This piece joins a rotor arm to a side beam at each of a spraying drone's four corners, two of them mirror images of the others. 16,000 a year.

Datum: where the arm's axis crosses the beam's centre line. The arm leaves level, 45° outboard.
- Beam: 50 × 88 mm box, its end 60 back. Inside it is 80 high and 41.5 wide, behind a 2.5 mm outboard wall. An upright M6 bolt passes it 86 back, 6 outboard.
- Panel: two M5 screws through the beam's outboard wall, 80 back, z ±16.
- Arm root: 49.7 mm tube, from 22 behind the datum to 24 ahead of it along the arm, and 52.4 mm beyond, with an upright M6 bolt 12 behind.
- Antenna, on top of the front corners: lead 43 back, 6 inboard; M4 screws 18 either side, across the beam.
- Upright walls alongside: the nose's, 36 inboard, at the front corners; the battery cage's, 35.7 inboard, at the rear ones.

Power leads and a hose pass from beam to arm. The rotor lifts with 441 N, 770 mm out along the arm. Rain and spray reach it.

At the datum the arm brings 441 N × 0.77 m = 340 N m, and leads must still pass through the middle. A hollow die casting in A380 suits that shape and number.

I make it symmetrical about its mid-height. Turned over, the same casting fits the mirrored corners, so one tool serves all four. The antenna's holes are therefore on both faces; the lower one drains.

A spigot reaches 40 mm into the beam, with a gap for epoxy of 0.15 mm above and below, 0.2 to 0.6 mm outboard and 0.9 mm inboard. Bending there is about 275 N m. Over the 80 mm height and 40 by 41 mm of bond that is 2.1 MPa of shear, and about 3 with the twist. A 7 mm web stands against the outboard wall, where the M5 threads are.

The arm's socket is bored to 50 mm over 45 mm of length, in a collar 73 mm across at its root. The side toward the frame's middle stays open for the core and the leads. Pockets lighten the outer side.

The model, in CadQuery:

```python
"""Frame corner. Joins a side beam to an arm stub. x runs along the arm from the flange; it is the same either way up.
Epoxy fills the gap round its spigot, whose flanges and web pass the arm's moment into the beam's walls in shear, 3 MPa at full thrust."""

import cadquery as cq
from math import radians, sqrt, tan

BOTH = (1, -1)
DRAFT = 1
DIE_DRAFT = 1.5
PITCH = {3: 0.5, 4: 0.7, 5: 0.8, 6: 1, 8: 1.25, 10: 1}  # coarse, but for M10, which is a fine thread
BEAM_Y, BEAM_W, BEAM_H, BEAM_END = 185, 50, 88, 146
BEAM_SIDE, BEAM_TOP, BEAM_LAND = 2.5, 4, 6  # walls: outboard; above and below; inboard
TOP, BAY_Y = BEAM_H / 2, BEAM_Y - BEAM_W / 2
ROOT_X, SPIGOT_L = 206, 40  # middle of a corner's flange; its spigot
FRAME_BOLT = (120, 6)  # along the beam, and outboard of its middle
SOCKET_BOLT = -12  # behind the flange
PANEL_SCREW = (126, 16)
ANTENNA_AT, ANTENNA_SCREW = (163, 179), 18
TUBE_D = 50
MOUTH = 24


def outline(corners):
    """A sketch through corners (u, v) or (u, v, radius)."""
    sketch = cq.Sketch().polygon([c[:2] for c in (*corners, corners[0])])
    for u, v, radius in (c for c in corners if len(c) > 2):
        sketch = sketch.reset().vertices(cq.selectors.NearestToPointSelector((u, v, 0))).fillet(radius)
    return sketch.reset()


def prism(corners, height, draft):
    """Extrudes an outline up from the parting plane, narrowing by the draft."""
    return cq.Workplane("XY").placeSketch(outline(corners)).extrude(height, taper=draft)


def turned(profile):
    """Revolves corners (radius, station) about the arm's axis."""
    face = outline([(c[1], c[0], *c[2:]) for c in profile])
    return cq.Workplane("XY").placeSketch(face).revolve(360, (0, 0, 0), (1, 0, 0))


def peg(d, start, end, draft):
    """A round plug on the arm's axis, d across at start."""
    tip = d / 2 - abs(end - start) * tan(radians(draft))
    return turned([(0, start), (d / 2, start), (tip, end), (0, end)])


def bore(at, along, d, depth, mouth=()):
    """The tool for a drilled hole, with the drill's point."""
    r = d / 2
    tool = (
        cq.Workplane("XZ")
        .polyline([(0, 0), *(mouth or [(r, 0)]), (r, depth), (0, depth + 0.6 * r)])
        .close()
        .revolve(360, (0, 0, 0), (0, 1, 0))
    )
    return cq.Workplane(obj=tool.val().moved(cq.Plane(origin=at, normal=along).location))


def tapped(at, along, thread, length):
    d = round(thread - PITCH[thread] + 0.01, 1)
    return bore(at, along, d, length + 3 * PITCH[thread], [(thread / 2, 0), (thread / 2, length), (d / 2, length)])


def on_arm(x, y, *more):
    """Takes a place on the front left corner, x forward and y left of the drone's middle, and gives it along and across the arm from the datum."""
    x, y = x - ROOT_X, y - BEAM_Y
    return (x + y) / sqrt(2), (y - x) / sqrt(2), *more


FLANGE_W, CORNER_Y, SPIGOT_WEB = 84, 150, 7
OUTSIDE, SPIGOT_Y, SPIGOT_Z = BEAM_Y + BEAM_W / 2, BEAM_Y + BEAM_W / 2 - BEAM_SIDE - 0.2, TOP - BEAM_TOP - 0.15
CORNER_HOLES = [
    *[bore((x, y, s * TOP), (0, 0, -s), 6.6, TOP + 1) for x, y in ((SOCKET_BOLT, 0), on_arm(FRAME_BOLT[0], BEAM_Y + FRAME_BOLT[1])) for s in BOTH],
    *[tapped(on_arm(PANEL_SCREW[0], SPIGOT_Y, s * PANEL_SCREW[1]), (-sqrt(0.5), -sqrt(0.5), 0), 5, 10) for s in BOTH],
    *[tapped(on_arm(ANTENNA_AT[0], ANTENNA_AT[1] + t * ANTENNA_SCREW, s * TOP), (0, 0, -s), 4, 11) for s in BOTH for t in BOTH],
    *[bore(on_arm(*ANTENNA_AT, s * TOP), (0, 0, -s), 6, 11) for s in BOTH],  # antenna lead above, drain below
]


def corner_room():
    """The hollow of a corner, open toward the middle of the frame."""
    web = SPIGOT_Y - SPIGOT_WEB
    wide = cq.Workplane("YZ", origin=(-150, 44.5, 0)).rect(171, 2 * (TOP - 6.5)).extrude(145, taper=0.8)
    tall = (
        cq.Workplane("YZ", origin=(-150, -11, 0))
        .placeSketch(cq.Sketch().rect(62, 2 * (TOP - 2.5)).vertices().fillet(6).reset())
        .extrude(145, taper=0.8)
    )
    limits = (
        cq.Workplane("XY", origin=(0, 0, -TOP))
        .polyline([
            (-5, -33),
            on_arm(ROOT_X - 26.5, OUTSIDE - 5.5),
            on_arm(BEAM_END + 10, OUTSIDE - 5.5),
            on_arm(BEAM_END + 2, web),
            on_arm(60, web),
            (-150, 116),
            (-150, -37),
        ])
        .close()
        .extrude(BEAM_H)
    )
    return (
        wide.union(tall)
        .intersect(limits)
        .cut(peg(57.4, -4, -20, DIE_DRAFT))
        .union(turned([(28.8, -6), (32.3, -6), (31.7, 8), (29.3, 8)]))
        .union(peg(TUBE_D - 0.5, -21, MOUTH, 0.6))
    )


LADDER_Y, CHANNEL_Y = (on_arm(BEAM_END + x, OUTSIDE)[1] for x in (19, 8))


def ladder():
    """Pockets and a channel that lighten the corner's side."""
    front = cq.Plane(origin=(10, 0, 0), xDir=(0, 1, 0), normal=(-1, 0, 0))
    pockets = (
        cq.Workplane(front)
        .pushPoints([(LADDER_Y, 16 * (k - 2)) for k in range(5)])
        .placeSketch(cq.Sketch().rect(6, 12.5).vertices().fillet(1.5).reset())
        .extrude(40, taper=DIE_DRAFT)
    )
    channel = (
        cq.Workplane(front)
        .pushPoints([(CHANNEL_Y, 0)])
        .placeSketch(cq.Sketch().rect(6, 76.5).vertices().fillet(1.5).reset())
        .extrude(40, taper=DIE_DRAFT)
    )
    limits = (
        cq.Workplane("XY", origin=(0, 0, -TOP))
        .polyline([on_arm(BEAM_END, OUTSIDE - 2.6), on_arm(ROOT_X, OUTSIDE - 2.6), (30, 60), on_arm(BEAM_END, OUTSIDE + 40)])
        .close()
        .extrude(BEAM_H)
    )
    return pockets.union(channel).intersect(limits)


machined = True

# The flange and the shoulder that stops the beam meet in an inside corner
inside = on_arm(BEAM_END + 25, OUTSIDE + 0.4)
flange = prism(
    [
        on_arm(BEAM_END, BEAM_Y - 3),
        (2 * inside[0], 2 * inside[1] - FLANGE_W / 2),
        (0, FLANGE_W / 2, 2),
        (0, -FLANGE_W / 2, 2),
        on_arm(ROOT_X + 24.4, CORNER_Y),
        on_arm(BEAM_END, CORNER_Y, 2),
    ],
    TOP,
    DRAFT,
)
shoulder = prism(
    [
        on_arm(BEAM_END, CORNER_Y + 20),
        on_arm(BEAM_END + 30, CORNER_Y + 20),
        on_arm(BEAM_END + 30, OUTSIDE + 0.4),
        on_arm(BEAM_END, OUTSIDE + 0.4),
    ],
    TOP,
    DRAFT,
)
body = flange.union(shoulder).faces(">Z").edges().fillet(1).mirror("XY", union=True)

spigot = (
    prism(
        [
            on_arm(BEAM_END + 3, SPIGOT_Y),
            on_arm(BEAM_END - SPIGOT_L, SPIGOT_Y, 3),
            on_arm(BEAM_END - SPIGOT_L, BAY_Y + BEAM_LAND + 0.5, 3),
            on_arm(BEAM_END + 3, BAY_Y + BEAM_LAND + 0.5),
        ],
        SPIGOT_Z,
        0.6,
    )
    .faces(">Z")
    .edges()
    .fillet(1.2)
    .mirror("XY", union=True)
)

socket = turned([(0, -2), (36.5, -2), (35.5, 11, 3), (29, MOUTH), (0, MOUTH)])

corner = body.union(spigot).union(socket).cut(corner_room()).cut(ladder())
if machined:
    corner = corner.cut(turned([(0, -21), (TUBE_D / 2, -21), (TUBE_D / 2, MOUTH - 0.6), (TUBE_D / 2 + 0.6, MOUTH), (0, MOUTH)]))
    for hole in CORNER_HOLES:
        corner = corner.cut(hole)

result = corner
```
